- This plate pulls a sliding rack along when a syringe's plunger is drawn back. It stands on the rack, on the barrel's side of the plunger's thumb disc.
- Datum: the rack's top face, under the plunger's axis.
- Rack: 5 mm thick, with a slot 16.1 × 3.1 mm across the direction of travel. The 3.1 mm is for a sheet of 3.0 mm: the slot is cut 0.1 mm wider than each batch of the plate's sheet measures.
- Plunger: axis 12.3 mm up; neck 16 mm wide; thumb disc 21 mm across and 2 mm thick. It drops in from above.
- A fixed deck lies 25 mm up.
- A second plate stands behind the disc. A rubber band 1.4 mm wide goes round both, below the neck.
- Load: 21 N along the plunger's axis.
- Hand assembly, indoors; 20,000 a year.

The plunger arrives from above, so the plate is a fork with an open top. I laser cut it from 3 mm MDF. A sheet may be 0.2 mm thicker or thinner, and at 3.2 mm it wouldn't enter a 3.1 mm slot, so the batch is measured before the rack's slot is cut.

The slot for the neck is 16.2 mm wide with a round bottom centred on the plunger's axis. The body is 24 mm wide, so 3.9 mm of wood stands on each side, behind the rim of the disc. Under the neck 4.2 mm remains, and the band's notches lie there, 1 mm deep and 2.5 mm above the rack.

A 16 mm foot goes 4.6 mm into the rack and stays clear of what the rack slides on. The body is 24.4 mm high, so the deck above lets it rise only 0.6 mm and it can't leave its slot. If this plate took the whole load alone, its foot would see 21 × 12.3 / 24 = 11 MPa, about half of what thin MDF must reach.

The part in build123d (millimetres):

```python
"""Catch fork, drawn lying flat: y is the height above the rack's top face, z runs along the plunger."""

from build123d import *

T = 3  # thin MDF
DECK_T = 5  # decks, gears and rack
PLAY = 0.2  # the fork's slot is so much wider than the plunger's neck
GAP = 0.2  # between plates that move on each other
RUN = 0.4  # where a cut edge, or the thick sheet, runs on another
NOTCH = 1  # depth of the band's seat in each edge of a tab
LEAD = 0.6  # lead-in at the corners of a tab
BAND_W = 1.4
SYRINGE_20 = dict(d=22, bore=20, length=80, flange=(35, 25), thumb=21, neck=16, home=12, offset=6.5, drag=4.5)
LOWER_Z = 27  # underside of the lower deck
POST_H = 30
FLOOR_Z = LOWER_Z + DECK_T
UPPER_Z = FLOOR_Z + POST_H
RAM_Z = UPPER_Z - GAP - SYRINGE_20["flange"][1] / 2
CATCH_W, CATCH_FOOT = 24, 16
RACK_ROOM = DECK_T + RUN + GAP  # cast acrylic strays by 8% in thickness
CATCH_H = POST_H - RACK_ROOM
CATCH_BAND = 2.5  # above the rack, under the plunger's neck


class Peg(BaseSketchObject):
    """A plain tab along +y, with lead-in."""

    def __init__(self, length, width, rotation=0):
        half = width / 2
        corners = [(-half, 0), (half, 0), (half, length - LEAD), (half - LEAD, length), (LEAD - half, length), (-half, length - LEAD)]
        super().__init__(Face(Wire.make_polygon(corners)), rotation=rotation)


def open_slot(y, width, length, rotation=90):
    """A slot with a round bottom about (0, y), which runs out through the edge."""
    with Locations(Pos(0, y) * Rot(0, 0, rotation) * Pos(length / 2, 0)):
        SlotCenterToCenter(length, width, mode=Mode.SUBTRACT)


def catch_plan():
    """Stands in the rack; the upper deck keeps it from rising."""
    Rectangle(CATCH_W, CATCH_H, align=(Align.CENTER, Align.MIN))
    Peg(DECK_T - RUN, CATCH_FOOT, rotation=180)
    with Locations((-CATCH_W / 2, CATCH_BAND), (CATCH_W / 2, CATCH_BAND)):
        Rectangle(2 * NOTCH, BAND_W, align=(Align.CENTER, Align.MIN), mode=Mode.SUBTRACT)


with BuildPart() as part:
    with BuildSketch():
        catch_plan()
        open_slot(RAM_Z - FLOOR_Z - DECK_T, SYRINGE_20["neck"] + PLAY, CATCH_H)
    extrude(amount=T / 2, both=True)

result = part.part
```
